Needed: 80 a year of the large gear in a cart drive's first stage. Heights are measured along the layshaft from its bearing's face, z = 0.

- Meshes with a hardened pinion of 18 teeth, module 1, 20°, at z 0 to 10 and 76.5 mm away; ratio 7.5:1
- Pressed on a 12 mm shaft with a 4 × 4 × 10 mm key
- Held between the bearing's inner ring, 17 mm across, at z = 0 and a shoulder at z = 13
- A fixed boss of 38 mm diameter round the bearing also ends at z = 0
- An axle end stands at z = 11, 63.75 mm from the shaft
- The housing's wall is at 70 mm radius
- 10.5 N m peak, both ways, at 516 rpm, in grease
- Light, since it rides on a sprung arm

An 18-tooth pinion and 7.5:1 ask for 135 teeth, so the gear is 137 mm over its tips and clears the housing by 1.5 mm. It runs against a hardened pinion, and I make it of the same sort of steel: 16MnCr5, hobbed and case-hardened, with its bore ground afterwards.

The toothed disc is 8 mm wide, from z = 1 to 9. That keeps it inside the pinion's width and 2 mm short of the axle end. A 17 mm collar, 1 mm high, touches only the bearing's inner ring and holds the disc off the fixed boss. On the other side a 21 mm boss reaches the shoulder. The bore is thus 13 mm long and takes the whole key.

Six 25 mm holes remove 6 × 491 × 8 mm³ of steel, about 185 g. Nearly 12 mm of rim remains between the holes and the tooth roots.

The part in CadQuery (millimetres):

```python
"""First gear. The bearing's face, z = 0 in the brief, lies at z = 12 here."""

import math
import cadquery as cq


def sin(degrees):
    return math.sin(math.radians(degrees))


def cos(degrees):
    return math.cos(math.radians(degrees))


def tan(degrees):
    return math.tan(math.radians(degrees))


def polar(r, degrees):
    return cq.Vector(r * cos(degrees), r * sin(degrees), 0)


FIRST_MODULE = 1
FIRST_TEETH = 135
BACKLASH = 0.08  # on each gear
KEYS = {8: (2, 8, 1.2, 1), 12: (4, 10, 2.5, 1.8), 16: (5, 16, 3, 2.3), 20: (6, 14, 3.5, 2.8)}  # DIN 6885 by shaft: width, length, depth in shaft and hub
PINION_Z = (12, 22)
FIRST_Z = (13, 21)
LAY_PINION_Z = (25, 41)
FIRST_HOLE_D = 25


def gear_outline(module, teeth):
    """Involute teeth of 20 degrees, one of them on +x."""
    pitch = module * teeth / 2
    base, root, tip = pitch * cos(20), pitch - 1.25 * module, pitch + module

    def half(r):
        roll = math.acos(base / max(r, base))
        return math.degrees((math.pi * module / 2 - BACKLASH) / (2 * pitch) + tan(20) - math.radians(20) - math.tan(roll) + roll)

    start = max(base, root + 0.35 * module)
    foot = min(half(start) + math.degrees(0.35 * module / root), 175 / teeth)
    points = [polar(r, half(r)) for r in (start, (start + pitch) / 2, pitch, (pitch + tip) / 2, tip)]
    curve = cq.Edge.makeSpline(points)
    fillet = cq.Edge.makeTangentArc(points[0], curve.tangentAt(0) * -1, polar(root, foot))
    tooth = [
        fillet,
        curve,
        cq.Edge.makeLine(polar(tip, half(tip)), polar(tip, -half(tip))),
        curve.mirror("XZ"),
        fillet.mirror("XZ"),
        cq.Edge.makeLine(polar(root, foot), polar(root, 360 / teeth - foot)),
    ]
    axis = cq.Vector(0, 0, 0), cq.Vector(0, 0, 1)
    return cq.Wire.assembleEdges([edge.rotate(*axis, 360 * k / teeth) for k in range(teeth) for edge in tooth])


def keyed_bore(shaft, z0, z1):
    width, _, _, depth = KEYS[shaft]
    r = shaft / 2
    bore = (
        cq.Workplane("XZ")
        .polyline([(0, z0), (r + 0.5, z0), (r, z0 + 0.5), (r, z1 - 0.5), (r + 0.5, z1), (0, z1)])
        .close()
        .revolve(360, (0, 0), (0, 1))
    )
    keyway = cq.Workplane("XY", origin=(0, 0, z0)).box(r + depth, width, z1 - z0, centered=(False, True, False))
    return bore.union(keyway)


z0, z1 = PINION_Z[0], LAY_PINION_Z[0]
gear = (
    cq.Workplane("XY")
    .add(gear_outline(FIRST_MODULE, FIRST_TEETH))
    .toPending()
    .extrude(FIRST_Z[1] - FIRST_Z[0])
    .translate((0, 0, FIRST_Z[0]))
)
gear = (
    gear.faces(">Z").workplane(origin=(0, 0, 0))
    .polarArray(42, 30, 360, 6)
    .hole(FIRST_HOLE_D, 12)
)
hub = (
    cq.Workplane("XY", origin=(0, 0, FIRST_Z[1]))
    .circle(21 / 2)
    .extrude(z1 - FIRST_Z[1])
    .faces(">Z").edges()
    .chamfer(0.5)
)
collar = cq.Workplane("XY", origin=(0, 0, z0)).circle(17 / 2).extrude(FIRST_Z[0] - z0)

result = gear.union(hub).union(collar).cut(keyed_bore(12, z0, z1))
```
